The front of a three-jaw gripper needs a cover over its moving cam, flush with the face, in a round recess 21 mm across and 0.6 mm deep. Around the recess's axis, three jaws 120° apart slide through the cover's plane; each is 6 mm wide and comes in to a radius of 6 mm, while three M2 countersunk screws with 3.5 mm heads sit midway between them on a 15 mm circle, in threads whose mouths are countersunk to 2.8 mm in the recess's floor. It carries no working load, since the cam stops 0.2 mm below it, but it meets workshop dirt and damp hands, and 3,000 are wanted a year.

With no load to carry, a flat piece of 0.6 mm stainless 304 fills the recess and resists rust. It is laser cut, then drilled and countersunk in a jig and tumbled.

The disc is 20.6 mm across, so it drops in with 0.2 mm to spare all round. Its three notches are 6.5 mm wide, which keeps a laser-cut edge about 0.25 mm off each sliding jaw. They start at a radius of 4.5 mm, 1.5 mm inside the closed jaws; dirt can enter there.

The thin sheet decides the screw holes. A usual 2.4 mm clearance hole under a 3.7 mm countersink would need 0.65 mm of depth, more than the sheet has, and would end in a knife edge. A 2.9 mm hole needs only 0.4 mm and leaves a 0.2 mm land. The tip of the head's cone reaches 0.25 mm below the sheet, into the thread's countersunk mouth.

CAD program (FreeCAD, mm):

```python
"""Centre plate."""

import FreeCAD as App
import Part
from FreeCAD import Vector

JAWS = 3
JAW_ANGLE = 30  # the first jaw on the gripper; here its notch lies at 0
BOLT_ANGLE = 90  # the first screw on the gripper; here its hole lies at 60
PLATE_T = 0.6
PLATE_D = 20.6
NOTCH_R = 4.5
NOTCH_W = 6.5  # a laser-cut edge needs 0.25 beside the sliding pad
PLATE_CORNER = 0.3
SCREW_R = 7.5
PLATE_HOLE_D = 2.9  # leaves a land under the countersink
PLATE_SINK_D = 3.7

ORIGIN = Vector(0, 0, 0)
Z_AXIS = Vector(0, 0, 1)

plate = Part.makeCylinder(PLATE_D / 2, PLATE_T)
notch = Part.makeBox(PLATE_D, NOTCH_W, PLATE_T, Vector(NOTCH_R, -NOTCH_W / 2, 0))
for i in range(JAWS):
    plate = plate.cut(notch.rotated(ORIGIN, Z_AXIS, i * 360 / JAWS))

# the upright edges are the corners of the outline
corners = [e for e in plate.Edges if e.BoundBox.ZLength > PLATE_T / 2]
plate = plate.makeFillet(PLATE_CORNER, corners)

hole = Part.makeCylinder(PLATE_HOLE_D / 2, PLATE_T, Vector(SCREW_R, 0, 0))
# a 90 degree countersink is as deep as its radius
sink_r = PLATE_SINK_D / 2
sink = Part.makeCone(0, sink_r, sink_r, Vector(SCREW_R, 0, PLATE_T - sink_r))
for i in range(JAWS):
    angle = BOLT_ANGLE - JAW_ANGLE + i * 360 / JAWS
    plate = plate.cut(hole.rotated(ORIGIN, Z_AXIS, angle))
    plate = plate.cut(sink.rotated(ORIGIN, Z_AXIS, angle))

result = plate
Part.show(result)
```
